- The front idler of a robot's track turns on a fixed axle, which slides in a slotted arm to tension the track. Washers are needed at both ends of that axle, preferably of one kind.
- Outer end: an M8 screw clamps a ball bearing's inner ring, 17 to 22.8 across. The outer ring, which turns, starts at 23. The bearing lies 2 deep in a 35 mm bore of the turning idler.
- Inner end: an M8 lock nut, 13 across flats, clamps the axle to the arm. The arm is 34 wide, with a slot of 14.2.
- Load: a 2,600 N blow on the idler, 32 outside the arm's outer face, levers on a 32 mm axle flange there and pulls at the nut.
- Exposed to mud and salt; 160 a year.

The two ends want opposite things: a small face on the bearing, and a wide one over the slot. A stepped washer gives both, and is simply turned round for the other end.

The small step is 22 across and 3 high. It reaches into the idler's bore and touches only the still inner ring. The wide step, 32 across and 3 thick, then stands 1 mm outside the turning idler's face and guards the bearing from stones. It is narrower than the 35 mm bore, so mud can still get in round it: the bearing must be a sealed one.

At the arm, the wide face bridges the slot. The blow pulls the nut with about 2,600 × 32/15.5 = 5.4 kN. Some 330 mm² of the face bears on the arm, so the blow adds at most 16 MPa to the clamping pressure. Under the nut the washer is the full 6 thick, which keeps it from dishing into the slot.

The bore is 8.4. The washer is turned from stainless 316, which needs no coating that clamping could break. 303 would turn more easily, but its sulphur makes it pit in salt, most of all under a clamped face.

CAD program (FreeCAD, mm):

```python
"""Idler washer."""

import FreeCAD as App
import Part
from FreeCAD import Vector

IDLER_WASHER_D = 32
CLEAR = {3: 3.4, 4: 4.5, 5: 5.5, 6: 6.6, 8: 8.4}


def chamfered(profile):
    """The corners (radius, 0, z) of a turned profile given as (diameter, z) or (diameter, z, chamfer)."""
    points, corners = [Vector(c[0] / 2, 0, c[1]) for c in profile], []
    for k, (p, c) in enumerate(zip(points, profile)):
        beside = (points[k - 1], points[(k + 1) % len(points)])
        corners += [p + (q - p).normalize() * c[2] for q in beside] if len(c) == 3 else [p]
    return corners


def section(profile):
    corners = chamfered(profile)
    return Part.Face(Part.makePolygon(corners + corners[:1]))


def turned(profile):
    return section(profile).revolve(Vector(0, 0, 0), Vector(0, 0, 1), 360)


IDLER_COLLAR_D = 22
IDLER_WASHER = [(CLEAR[8], 0, 0.3), (IDLER_COLLAR_D, 0, 0.3), (IDLER_COLLAR_D, 3), (IDLER_WASHER_D, 3, 0.5), (IDLER_WASHER_D, 6, 0.5), (CLEAR[8], 6, 0.3)]


def make_idler_washer():
    return turned(IDLER_WASHER)


result = make_idler_washer()
Part.show(result)
```
